Between a dancing robot's shoes a small foot bobs up and down at the front. Take the floor as z 0 and the axis of its screw as x 0, y 0, with y to the robot's rear.

It hangs on a post whose end is at z 11.4 in the top position. The post measures 4.6 x 8 mm with 2 mm corners, spans y -2.3 to 5.7, and has a pilot for a 2.3 x 10 mm screw from below. It moves 4 mm down and back once a second.

Above are the body's front boss, at z 15.2 round the post and out to 1.3 mm from it, and its belly at z 16.8 behind y 8. These gaps should not admit a 5 mm rod. The shoes leave about 20 mm at the rear.

The robot stands on a wheel at y 43 and on two rollers at y 5.5. While the foot is down, the robot's front sinks 2.4 mm, plus up to 0.9 mm of play. The foot must not carry the robot then, but should catch it if it pitches forward. It takes a 70 N downward pull. Output is 200,000 a year.

The foot must stay clear by 4 + 2.4 + 0.9 = 7.3 mm, yet be close enough to catch a pitch. A small glide under the rear half, in line with the rollers, ends at z 7.6, which leaves 0.3 mm at worst and stops the front from sinking further. The rest of the underside stays at z 10, and the screw's head ends at 8.1.

A pitch forward turns the robot about its rollers, so the glide cannot catch it, but the nose can. It lies 19 mm ahead of the rollers and 56.5 mm ahead of the wheel. With the foot down it is 10 - 4 - 2.4 x 56.5 / 37.5 = 2.4 mm off the floor, so the robot is caught after at most atan(2.4 / 19) = 7 degrees.

The top is at z 14.8. Under the boss the gap runs from 0.4 to 4.4 mm. Behind and beside a boss that reaches only 1.3 mm from the post, the belly is higher. The gap there would open to 16.8 - 10.8 = 6 mm or more, which misses the aim by at least 1 mm: a 5 mm rod could enter until it met the boss. A lip at the heel would close only a part of that. The body's designer is therefore asked to widen the front boss at z 15.2 to cover the foot's top: 12 mm wide with 3 mm corners, from y -4.5 to 10. The foot is made for that boss and must not run under the narrow one. It has no lip, which would strike the wide boss, and its top's edges are rounded by only 0.4 mm. The gap then opens to 4.4 mm, and to 4.4 + 0.4 = 4.8 mm at the edges, so the rod stays out.

The post enters a close socket 3.4 mm deep, which stops the foot from turning. The screw's head bears on a 1.4 mm floor: 70 / (π x 4.4 x 1.4) = 3.6 MPa in shear.

It is injection-moulded ABS, about 23 x 11.5 mm, hollow underneath round the socket and flat on top.

CAD program (build123d, mm):

```python
"""Foot. The origin is under the post's screw."""

import math
from build123d import *

CUT = Mode.SUBTRACT
DRAFT = 0.6  # degrees, on ribs, bosses and bores
CLEAR_D = 2.5
POST_W = 4.6
POST_L = 8
FOOT_NOSE, FOOT_HEEL, FOOT_W, FOOT_BOTTOM, FOOT_TOP, FOOT_SEAT = -13.5, 9.5, 11.5, 10, 14.8, 11.4
FOOT_GLIDE_Z = 7.6


def slope(angle):
    return math.tan(math.radians(angle))


def around(middle, size):
    return middle - size / 2, middle + size / 2


def outline(corners, plane=Plane.XY, grow=0.0):
    """A closed sketch through corners (u, v); a third number rounds a corner. grow moves every side outward."""
    if sum(a[0] * b[1] - b[0] * a[1] for a, b in zip(corners, [*corners[1:], corners[0]])) < 0:
        corners = corners[::-1]
    spots, arcs = [Vector(*corner[:2]) for corner in corners], []
    for k, corner in enumerate(corners):
        back, on = (spots[k - 1] - spots[k]).normalized(), (spots[(k + 1) % len(spots)] - spots[k]).normalized()
        half, convex = math.radians(back.get_angle(on)) / 2, math.copysign(1, on.cross(back).Z)
        inward = (back + on).normalized()
        spot = spots[k] - inward * (convex * grow / math.sin(half))
        if len(corner) == 2:
            arcs.append([spot])
        else:
            radius = max(corner[2] + convex * grow, 0.2)
            reach = radius / math.tan(half)
            arcs.append([spot + back * reach, spot + inward * (radius / math.sin(half) - radius), spot + on * reach])
    edges = []
    for arc, following in zip(arcs, [*arcs[1:], arcs[0]]):
        if len(arc) == 3:
            edges.append(Edge.make_three_point_arc(*arc))
        edges.append(Edge.make_line(arc[-1], following[0]))
    return plane * Face(Wire(edges))


def frame(us, vs, radius=None):
    """The corners of a rectangle."""
    corners = [(us[0], vs[0]), (us[1], vs[0]), (us[1], vs[1]), (us[0], vs[1])]
    return [(*corner, radius) for corner in corners] if radius else corners


def peg(d, start, end, draft=0.0, mode=Mode.ADD):
    """A round from start to end. It is d across at its end and grows by draft toward its start."""
    way = Vector(end) - Vector(start)
    plane = Plane(start, z_dir=way)
    if draft:
        add(Solid.make_cone(d / 2 + way.length * slope(draft), d / 2, way.length, plane), mode=mode)
    else:
        extrude(Face(Wire.make_circle(d / 2, plane)), way.length, mode=mode)


def hole(d, mouth, floor, draft=0.0):
    peg(d, mouth, floor, draft, CUT)


def pad(corners, plane, root, tip, draft=0.0, grow=0.0, mode=Mode.ADD):
    """A sketch extruded along the plane's normal from root to tip. It is true at the tip and grows by draft toward the root."""
    if draft:
        wider = grow + abs(tip - root) * slope(draft)
        loft([outline(corners, plane.offset(root), wider), outline(corners, plane.offset(tip), grow)], ruled=True, mode=mode)
    else:
        extrude(outline(corners, plane.offset(root), grow), tip - root, mode=mode)


POST = frame(around(0, POST_W), (-POST_W / 2, POST_L - POST_W / 2), 2)  # the section of the foot's post, about its screw

plan = [(-FOOT_W / 2, FOOT_NOSE, 5.5), (FOOT_W / 2, FOOT_NOSE, 5.5), (FOOT_W / 2 - 0.5, FOOT_HEEL, 3), (0.5 - FOOT_W / 2, FOOT_HEEL, 3)]
with BuildPart() as foot:
    pad(plan, Plane.XY, FOOT_BOTTOM, FOOT_TOP, 2, -0.2)
    fillet(foot.edges().group_by(Axis.Z)[-1], 0.4)  # small, so that the gap under the body's boss stays below 5 mm at the edges
    pad(plan, Plane.XY, FOOT_BOTTOM - 1, FOOT_TOP - 1.7, 8, -2.1, CUT)
    pad(POST, Plane.XY, FOOT_TOP - 1, FOOT_BOTTOM, DRAFT, 1.5)
    pad(frame(around(0, 2.8), around(5.3, 3.4), 1.2), Plane.XY, FOOT_BOTTOM + 0.5, FOOT_GLIDE_Z, 2)  # a glide that stops the robot's front from sinking further
    pad(POST, Plane.XY, FOOT_TOP + 1, FOOT_SEAT, DRAFT, 0.03, CUT)
    hole(CLEAR_D, (0, 0, FOOT_BOTTOM), (0, 0, FOOT_TOP))
    hole(1.4, (0, FOOT_NOSE + 2.4, FOOT_TOP + 1), (0, FOOT_NOSE + 2.4, FOOT_TOP - 0.8))

result = foot.part
```
